- Inner side wall of a crawler's track frame. It also carries the travel drive. 24 a year.
- Datum: y along the track from the machine's middle, z above ground.
- Frame decks, 15 thick, weld on at z 170–185 and 375–390, from y −990 to 840.
- Drive axis at y 1,100, z 280: spigot 210, eight M16 on a 250 circle, the first 22.5° off the y axis.
- An octagonal motor guard, 374 across its flats, welds on round that axis.
- Two ribs, 15 thick and 145 deep, weld on behind the neck, level with the decks, to y 1,020.
- The idler slides near y −925 beside the other end.
- Belt tension pulls the drive toward the idler with up to 116 kN, 150 outside the plate's face.
- Room: the belt's inner face, radius 220 round the drive axis.
- Mud, stones, rain.

The pull acts well outside the plate, so the neck bends as well as being pressed. I make frame wall and drive seat one piece, with no butt weld across the neck. With the ribs, a 220 × 20 neck becomes a channel: 116 kN at 201 mm from its centroid gives about 66 MPa at the plate's face and 104 at the rib tips.

S355 plate of 20 mm is laser-cut. The head follows the guard, 380 high and drawn out toward the frame, which leaves a 3 mm ledge for the guard's weld; its end corners, 206 from the axis, stay 14 inside the belt. The bore is 210.3 for the spigot. The eight bolt holes are drilled at 17.5. The far end is a round nose of radius 110 beside the idler, with three small holes. The outline and bore get a 0.5 chamfer so that paint holds, and the drive's seat stays bare.

The part in build123d (millimetres):

```python
"""Motor side plate, drawn flat: x is the brief's y along the track, y is its z above ground, and z runs through the thickness."""

import math
from build123d import *

CLEAR = {4: 4.5, 6: 6.6, 8: 9, 10: 11, 12: 13.5, 16: 17.5, 20: 22, 24: 25}
EDGE_BREAK = 0.5  # cut edges that a hand or a hose meets are ground to this chamfer before welding and painting; small pieces are tumbled instead
AXLE_Z = 280
SPROCKET_Y = 1100
FRAME_Z = (170, 390)
FRAME_END_Y = 840
NOSE_Y = -990
MOTOR_PLATE = 20
NOSE_HOLES = ((-930, 345, 34), (-985, 285, 30), (-1045, 240, 20))
DRIVE_SPIGOT = 210
DRIVE_PCD = 250
DRIVE_BOLTS = 8
GUARD_R = 190
GUARD_FRONT_Y = 865
GUARD_CORNER = GUARD_R * math.tan(math.pi / 8)


def holes(d, points):
    """Through holes along z."""
    with Locations(*points):
        Hole(d / 2)


def break_edges(piece, axis=Axis.Z):
    """Chamfers both faces of a plate round its outline and the openings that it has so far, or both ends of a tube."""
    chamfer(piece.faces().filter_by(axis).edges(), EDGE_BREAK)


def outline(*corners):
    """A closed figure in the open sketch, whichever way round its corners are listed."""
    turn = sum(a[0] * b[1] - a[1] * b[0] for a, b in zip(corners, corners[1:] + corners[:1]))
    Polygon(*(corners if turn > 0 else corners[::-1]), align=None)


def oblong(x, y, radius=0, mode=Mode.ADD):
    """A rectangle in the open sketch between two x and two y; a single number is that far to each side."""
    (x0, x1), (y0, y1) = (sorted(v) if isinstance(v, tuple) else (-v, v) for v in (x, y))
    with Locations(((x0 + x1) / 2, (y0 + y1) / 2)):
        if radius:
            RectangleRounded(x1 - x0, y1 - y0, radius, mode=mode)
        else:
            Rectangle(x1 - x0, y1 - y0, mode=mode)


def circle_of(pcd, count, start=0, centre=(0, 0)):
    turns = (math.radians(start + 360 * k / count) for k in range(count))
    return [(centre[0] + pcd / 2 * math.cos(a), centre[1] + pcd / 2 * math.sin(a)) for a in turns]


GUARD_OUTLINE = [(GUARD_FRONT_Y, AXLE_Z - GUARD_CORNER), (GUARD_FRONT_Y + GUARD_R - GUARD_CORNER, AXLE_Z - GUARD_R), (SPROCKET_Y + GUARD_CORNER, AXLE_Z - GUARD_R), (SPROCKET_Y + GUARD_R, AXLE_Z - GUARD_CORNER)]
GUARD_OUTLINE += [(y, 2 * AXLE_Z - z) for y, z in reversed(GUARD_OUTLINE)]


def frame_side():
    """The side of a track frame, with its round nose beside the idler."""
    with BuildSketch() as side:
        oblong((NOSE_Y, FRAME_END_Y), FRAME_Z)
        with Locations((NOSE_Y, AXLE_Z)):
            Circle((FRAME_Z[1] - FRAME_Z[0]) / 2)
        for y, z, d in NOSE_HOLES:
            with Locations((y, z)):
                Circle(d / 2, mode=Mode.SUBTRACT)
    return side.sketch


with BuildPart() as plate:
    with BuildSketch():
        add(frame_side())
        outline((FRAME_END_Y, FRAME_Z[0]), (GUARD_FRONT_Y, FRAME_Z[0]), *GUARD_OUTLINE[1:-1], (GUARD_FRONT_Y, FRAME_Z[1]), (FRAME_END_Y, FRAME_Z[1]))
    extrude(amount=MOTOR_PLATE)
    holes(DRIVE_SPIGOT + 0.3, [(SPROCKET_Y, AXLE_Z)])
    break_edges(plate)
    holes(CLEAR[16], circle_of(DRIVE_PCD, DRIVE_BOLTS, 22.5, (SPROCKET_Y, AXLE_Z)))

result = plate.part
```
